One end of a heavy copper coil in an RF matching box hangs on a thin copper strap. A support from the earthed base should steady it.
- Base: flat inner face with a 5.5 mm hole, screwed from outside. This face is the datum.
- Strap: a flat tab 20 mm wide, its underside 40 mm above the datum, with a 5.5 mm hole on the same axis, screwed from above.
- The strap is live at 3.2 kV peak, 13.56 MHz. Leave at least 8 mm of solid insulation between the metal at the two ends.
- Load: the coil's 0.24 kg, and up to 20 N sideways at the strap when the coil is screwed down slightly out of place.
- The strap may reach 120 °C.
- 400 boxes a year, one in each.

A plain insulating rod does this job: 14 mm PEEK, cut to 40 mm, faced and tapped M5 from both ends in a lathe. PEEK is still strong at 120 °C and its threads hold there. PTFE would insulate as well but would creep under the screws.

The threads are 13 mm deep, 2.6 diameters, because plastic threads need length. With the drill's run-out each hole is 15.4 mm deep, so 40 - 2 × 15.4 = 9.2 mm of solid PEEK remains between them. That holds only with flat bottoms, as drawn, so the holes must be finished with a flat-ended 4.2 mm drill: the point of an ordinary one goes 1.3 mm deeper at each end and would leave 6.7 mm, less than the 8 mm required. A single hole right through would be simpler to make, but would leave only air between the two screws.

The diameter leaves 4.5 mm of wall round each thread. A side force of 20 N at the top bends the foot with 20 × 40/265 = 3 MPa, little for PEEK.

The part in FreeCAD (millimetres):

```python
"""Strap post."""

import FreeCAD as App
import Part
from FreeCAD import Vector

Z = Vector(0, 0, 1)
PITCH = {2: 0.4, 3: 0.5, 4: 0.7, 5: 0.8, 6: 1, 8: 1.25}
TAP_DEPTH, MOUTH = {3: 9, 4: 10, 5: 13, 6: 14}, 0.5
POST_D, POST_HIGH = 14, 40


def tapped(size, places):
    """Blind threads with a chamfered mouth, drilled three pitches deeper."""
    depth = TAP_DEPTH[size]
    tools = []
    for point, way in places:
        tools += [
            Part.makeCone(size / 2 + MOUTH, size / 2, MOUTH, point, way),
            Part.makeCylinder(size / 2, depth, point, way),
            Part.makeCylinder((size - PITCH[size]) / 2, depth + 3 * PITCH[size], point, way),
        ]
    return tools


def both_ends(high):
    """Points on the two end faces, each with the way into the part."""
    return [(Vector(0, 0, 0), Z), (Vector(0, 0, high), -Z)]


post = Part.makeCylinder(POST_D / 2, POST_HIGH)
for tool in tapped(5, both_ends(POST_HIGH)):
    post = post.cut(tool)

result = post.removeSplitter()
Part.show(result)
```
